In a gridless ion source, gas is ionised inside this electrode and leaves it as a broad beam. Heights are from its seat on the carrier.

- Carrier: flat seat round a recess 46.6 mm wide and 5.5 mm deep, with a 40 mm hole in its floor.
- Clamp above: a 66.6 mm recess whose lip, 63 mm inside, presses down at 16 mm.
- Gas rises from twelve 5.5 mm holes on a 34 mm circle, at −10 mm.
- The field starts at a 19 mm magnet on the axis, at −16.5 mm, and spreads to a 76 mm pole aperture at 38 mm. The anode must not disturb it.
- 170 V and 5 A continuously, without water; estimated 850 °C.
- Argon, oxygen or nitrogen plasma. Flakes of deposit must not fall off in use.
- It comes out for cleaning on a bench and is replaced when worn. 150 sets a year.

Gas has to enter narrow and plasma leave wide, as the field does. The bore therefore starts as a 19 mm throat, 4 mm long, and opens in a cone to 41.5 mm at the mouth. Both are turned from the mouth's side in one chucking, so they share an axis.

Up to 170 V × 5 A = 850 W goes into the discharge, and there is no water. The body is a solid ring, 12 mm thick even at the mouth, that passes heat to its supports and radiates the rest. Its temperature is still to be tested. Stainless steel 304 is nonmagnetic and stands hot oxygen.

A 46 mm foot, 5 mm high, centres the anode and stays 0.5 mm off the recess floor. The 66 mm flange takes the seat and the clamp. Its play of 0.6 mm leaves room to grow: if it is 200 K hotter than the clamp, 18e-6 × 66 × 200 = 0.24 mm.

The surface is bead-blasted so that deposits cling.

The model, in CadQuery:

```python
"""Anode. Z = 0 is the underside of the foot; the seat, from which the brief counts heights, is at Z = 5."""

import cadquery as cq

EDGE = 0.4  # broken edges
MOUTH = 41.5
THROAT = 19
ANODE_H = 21
THROAT_H = 4
ANODE_D = 66
ANODE_FOOT_D = 46
ANODE_FOOT_H = 5

anode = (
    cq.Workplane("XZ")
    .polyline([
        (THROAT / 2, 0), (ANODE_FOOT_D / 2, 0), (ANODE_FOOT_D / 2, ANODE_FOOT_H), (ANODE_D / 2, ANODE_FOOT_H),
        (ANODE_D / 2, ANODE_H), (MOUTH / 2, ANODE_H), (THROAT / 2, THROAT_H),
    ])
    .close()
    .revolve(360, (0, 0, 0), (0, 1, 0))
)
# both rims of the body, then the rim of the foot
anode = anode.edges("%CIRCLE").edges(cq.selectors.RadiusNthSelector(-1)).chamfer(EDGE)
anode = anode.faces("<Z").edges(cq.selectors.RadiusNthSelector(-1)).chamfer(EDGE)

result = anode
```
